At the foot of a drone's landing leg, this piece joins the leg to the skid it stands on, at a right angle. The skid is a 10 mm tube that passes straight through and is centred by hand before it is fixed. The leg is a 16 mm tube with a 1.5 mm wall; it ends 12 mm from the skid's axis and has a notch there, 4 mm wide and 7 mm long, facing one end of the skid. Both tubes vary by 0.1 mm. A landing puts 53 N on the skid up to 113 mm from the leg's axis; since the leg leans 17.5°, this twists the joint by 1.8 N m. Owners take it apart with hand tools. It lands on damp grass, and 40,000 are needed a year.

Two tubes of uncertain size call for clamping, so the tee is a slit PA6-GF30 moulding with an M2.5 pinch screw for each tube. At 0.15 N m a screw pulls about 0.15 / (0.2 × 0.0025) = 300 N.

The slit runs the length of the 40 mm skid barrel and down one side of the leg's cup. One screw crosses the neck between the tubes; the other crosses two lugs close beside the leg, with head and nut sunk in them.

The seats are oval. The skid's is 9.95 mm along the screw and 10.3 mm the other way, so the jaws bear on the tube's flanks. The leg's is 16.2 × 16 mm, so the leg does not prop the jaws open.

A 3.9 mm key opposite the lugs enters the leg's notch and sets the skid's direction. If friction gave nothing, the key would take 1.8 / 0.00725 = 248 N, about 36 MPa on its flank.

CAD program (build123d, mm):

```python
"""Tee. The skid runs along y and the leg comes up from -z; one screw pinches each."""

from math import radians, tan
from build123d import *

SIDES = (0, 180)  # the skid's seat is cut in two halves, one turned half round from the other
DRAFT = 1.0
FINE_DRAFT = 0.6
LEAD_IN = 0.4
SCREW_HOLE = 2.7
HEAD_SEAT_D = 5.2
SEAT_DEPTH = 6.0
NUT_POCKET_AF = 5.2
TUBE_D = 10.0
LEG_D = 16.0
TEE_L, TEE_D, TEE_END_D, TEE_MID_L, TEE_CUP_D, TEE_FLOOR, TEE_MOUTH = 40.0, 13.8, 13.2, 20.0, 19.4, 12.0, 26.5
TEE_SLIT, TEE_NECK_D, TEE_SHOULDER_Z, TEE_SHOULDER_R = 1.5, 13.0, -11.5, 10.0
SKID_SEAT, LEG_SEAT = (TUBE_D - 0.05, TUBE_D + 0.3), (LEG_D + 0.2, LEG_D)
NECK_SCREW_Z, NECK_HEAD_X, NECK_NUT_X = -8.0, 7.6, -4.7
LUG_Y, LUG_Z, LUG_SEAT_X = -11.2, -22.0, 3.2  # the leg's pinch screw, close to the tube, with head and nut sunk in the lugs
LUG_TIP, LUG_FOOT, LUG_RISE, LUG_CORNER_R = (4.2, -15.4), (8.6, -3.8), 9.0, 3.5  # the lugs' flanks run out into the cup, whose wall is then pulled and not bent
NOTCH_W, NOTCH_L = 4.0, 7.0  # a key in the tee lies in a notch of the leg, and sets the skid fore and aft
KEY_Y, KEY_H, KEY_PLAY = 5.5, 3.0, 0.1
UP = (Align.CENTER, Align.CENTER, Align.MIN)
DOWN = (Align.CENTER, Align.CENTER, Align.MAX)
FLIP = Rot(0, 180, 0)
ALONG_Y = Rot(-90, 0, 0)


def both_sides(half):
    """An outline from its points on the +y side."""
    return [*((x, -y) for x, y in half), *reversed(half)]


def screw_way(head, nut):
    """Along z: the head's seat from z = head upward, a clearance hole, and the nut's pocket from z = nut downward."""
    with BuildPart() as seats:
        with Locations((0, 0, head)):
            Cylinder(HEAD_SEAT_D / 2, SEAT_DEPTH, align=UP)
            Cylinder(SCREW_HOLE / 2, head - nut, align=DOWN)
        with BuildSketch(Plane.XY.offset(nut)):
            RegularPolygon(NUT_POCKET_AF / 2, 6, major_radius=False)
        extrude(amount=-SEAT_DEPTH, taper=-DRAFT)
    return seats.part


NECK_PLACE = Pos(0, 0, NECK_SCREW_Z) * Rot(0, -90, 0) * Rot(0, 0, 90)
LUG_PLACE = Pos(0, LUG_Y, LUG_Z) * Rot(0, -90, 0)


def tee_slit(depth):
    """Half of the slit, from the tee's middle out along +y; it widens for draft."""
    mouth = TEE_SLIT / 2 + TEE_L * tan(radians(FINE_DRAFT))
    with BuildPart() as slit:
        with BuildSketch():
            Polygon((TEE_SLIT / 2, 0), (mouth, TEE_L), (-mouth, TEE_L), (-TEE_SLIT / 2, 0), align=None)
        extrude(amount=-depth)
    return slit.part


def tee_lugs():
    """Both lugs as one block, before the slit."""
    top = LUG_Z + LUG_RISE / 2
    with BuildPart() as lugs:
        with BuildSketch(Plane.YZ) as side:
            Polygon((0, -TEE_MOUTH - 1), (0, top + LUG_RISE), (LUG_TIP[1], top - 1), (LUG_TIP[1], -TEE_MOUTH - 1), align=None)
            fillet(side.vertices().group_by(Axis.X)[0], LUG_CORNER_R)
        extrude(amount=TEE_CUP_D / 2, both=True, taper=DRAFT)
        with BuildSketch(Plane.XY.offset(-TEE_MOUTH)):
            x, y = LUG_TIP
            Polygon((x - 1, y - 2), LUG_FOOT, (-LUG_FOOT[0], LUG_FOOT[1]), (1 - x, y - 2), align=None)
        extrude(amount=TEE_MOUTH, mode=Mode.INTERSECT)
    return lugs.part


def tee_seat(size, depth):
    """An oval seat from z = 0 downward, with a lead-in."""
    with BuildPart() as seat:
        with BuildSketch(Plane.XY.offset(-LEAD_IN)) as oval:
            SlotOverall(max(size), min(size), rotation=0 if size[0] > size[1] else 90)
        extrude(oval.sketch, LEAD_IN - depth)
        extrude(oval.sketch, LEAD_IN, taper=-45)
    return seat.part


def skid_seat():
    """Half of the 10 mm skid's seat, from the tee's middle out along +y; its room lies away from the leg."""
    return Pos(0, TEE_L / 2, (SKID_SEAT[1] - SKID_SEAT[0]) / 2) * ALONG_Y * tee_seat(SKID_SEAT, TEE_L / 2)


def leg_seat():
    """The 16 mm leg's seat."""
    return Pos(0, 0, -TEE_MOUTH) * FLIP * tee_seat(LEG_SEAT, TEE_MOUTH - TEE_FLOOR)


with BuildPart() as tee:
    with BuildSketch():
        Polygon(*both_sides([(0, TEE_L / 2), (TEE_END_D / 2, TEE_L / 2), (TEE_END_D / 2, TEE_MID_L / 2 + 0.3), (TEE_D / 2, TEE_MID_L / 2)]), align=None)
    revolve(axis=Axis.Y)
    with BuildSketch(Plane.XZ) as cup:
        Polygon((0, 0), (TEE_NECK_D / 2, 0), (TEE_CUP_D / 2, TEE_SHOULDER_Z), (TEE_CUP_D / 2, -TEE_MOUTH), (0, -TEE_MOUTH), align=None)
        fillet(cup.vertices().sort_by_distance((TEE_CUP_D / 2, TEE_SHOULDER_Z, 0))[0], TEE_SHOULDER_R)
    revolve()
    add(tee_lugs())
    for side in SIDES:
        add(skid_seat(), rotation=(0, 0, side), mode=Mode.SUBTRACT)
    add(leg_seat(), mode=Mode.SUBTRACT)
    # The key stands opposite the lugs; its round nose finds the notch
    with BuildSketch(Plane.XZ.offset(-KEY_Y)):
        with Locations((0, -TEE_FLOOR)):
            SlotOverall(2 * (NOTCH_L - LEAD_IN), NOTCH_W - KEY_PLAY, rotation=90)
            Rectangle(NOTCH_W, NOTCH_L, align=(Align.CENTER, Align.MIN), mode=Mode.SUBTRACT)
    extrude(amount=-KEY_H)
    # The slit runs the length of the skid's seat, and down the lug's side of the cup
    add(tee_slit(TEE_FLOOR), mode=Mode.SUBTRACT)
    add(tee_slit(TEE_MOUTH), rotation=(0, 0, 180), mode=Mode.SUBTRACT)
    add(NECK_PLACE * screw_way(NECK_HEAD_X, NECK_NUT_X), mode=Mode.SUBTRACT)
    add(LUG_PLACE * screw_way(LUG_SEAT_X, -LUG_SEAT_X), mode=Mode.SUBTRACT)

result = tee.part
```
